This is the window of a bar-shaped team light on a small indoor drone. It lets the light out and closes the housing; 10,000 a year.

The housing is a near-cylinder about a vertical axis. Its outer radius narrows from 17 mm at the rim to 16.9 mm at the opening, where the inner one is 16.1 mm. Its opening faces ahead and is stepped. The outer part is 13.3 × 3.6 mm and 0.3 mm deep. The inner part, 12.3 × 2.6 mm, goes right through. The front of the light source's board stands 11.8 mm ahead of the axis. The drone hits walls, so the window must not be pushed in.

Polycarbonate is the choice for a window that gets hit, and moulding gives its curved faces and its step in one shot. The lens copies the opening with 0.1 mm of room all round for the adhesive. Its wider outer part lies on the housing's step, so a blow from ahead presses it onto the ledge and not through the wall.

Both faces are curved about the housing's axis. The outer one, at 17.4 mm radius, stands 0.5 mm proud. The inner one, at 15.8 mm, makes the lens 1.6 mm thick and stays about 4 mm clear of the board in the middle. Rounded corners follow the opening.

CAD program (build123d, mm):

```python
"""Bar lens. The origin lies on the housing's axis, 22.3 mm above the middle of the opening; -Y is ahead."""

from math import radians, tan
from build123d import *

DRAFT = 1
POD_WALL = 0.8
UP = Vector(0, 0, 1)
FORE = Vector(0, -1, 0)
POD_R = 17
POD_SEAM = -16.5
BAR_W, BAR_H, BAR_Z, BAR_LEDGE, BAR_PROUD = 13.2, 3.5, -22.3, 0.5, 0.4


def slope(angle):
    return tan(radians(angle))


def inset(points, by):
    """An anticlockwise polygon, moved inward."""
    corners = [Vector(p) for p in points]
    normals = [UP.cross(b - a).normalized() for a, b in zip(corners, corners[1:] + corners)]
    return [tuple(p + (m + n) * (by / (1 + m.dot(n))))[:2] for p, m, n in zip(corners, normals[-1:] + normals, normals)]


def tiers(rows, plane=Plane.XY):
    """A faceted solid through rows of (height, polygon)."""
    return Solid.make_loft([Wire.make_polygon([plane.from_local_coords((x, y, z)) for x, y in points]) for z, points in rows], True)


def prism(points, start, end, plane=Plane.XY, draft=0):
    """A polygon drawn out from start to end, narrowing by its draft."""
    if sum(a[0] * b[1] - b[0] * a[1] for a, b in zip(points, points[1:] + points)) < 0:
        points = points[::-1]
    return tiers([(start, points), (end, inset(points, abs(end - start) * slope(draft)))], plane)


def block(x, y, z, draft=0):
    """A box between pairs of limits, narrowing from the first height to the second."""
    return prism([(x[0], y[0]), (x[1], y[0]), (x[1], y[1]), (x[0], y[1])], *z, draft=draft)


def slab(width, length, radius, rows, plane=Plane.XY):
    """A solid with rounded corners through rows of (height, inset)."""
    wires = []
    for z, by in rows:
        with BuildSketch() as row:
            RectangleRounded(width - 2 * by, length - 2 * by, max(radius - by, 0.3))
        wires.append(row.face().outer_wire().moved(plane.offset(z).location))
    return Solid.make_loft(wires, True)


def peg(at, way, length, d, draft=DRAFT):
    """A boss, peg or hole: d across where it starts, narrowing by its draft."""
    plane = Plane(Vector(at), z_dir=way)
    return Solid.make_cone(d / 2, d / 2 - length * slope(draft), length, plane) if draft else Solid.make_cylinder(d / 2, length, plane)


def turned(profile, plane=Plane.XY):
    """A solid of revolution from (radius, height) points."""
    return Solid.revolve(Face(Wire.make_polygon([(r, 0, z) for r, z in profile])), 360, Axis.Z).moved(plane.location)


def facing(y):
    """The upright plane at y whose normal points ahead: its coordinates are x and z."""
    return Plane((0, y, 0), x_dir=(1, 0, 0), z_dir=FORE)


def bar_window(by=0):
    """Within the wall it steps in to a ledge, on which the lens lies."""
    plane = facing(0).shift_origin((0, 0, BAR_Z))
    seat = slab(BAR_W, BAR_H, 0.9, [(POD_R + 1, by - 0.1), (POD_R - 4, by + 0.15)], plane).cut(peg((0, 0, BAR_Z - 5), UP, 10, 2 * POD_R - POD_WALL, 0))
    return seat.fuse(slab(BAR_W, BAR_H, 0.9, [(POD_R + 0.5, by + BAR_LEDGE - 0.1), (POD_R - 4, by + BAR_LEDGE + 0.1)], plane))


with BuildPart() as lens:
    add(bar_window(0.1))
    add(turned([(POD_R - 1.2, POD_SEAM), (POD_R + BAR_PROUD, POD_SEAM), (POD_R + BAR_PROUD, -28), (POD_R - 1.2, -28)]).rotate(Axis.Z, 90), mode=Mode.INTERSECT)
    add(block((-20, 20), (0, 20), (-30, -10)), mode=Mode.SUBTRACT)

result = lens.part
```
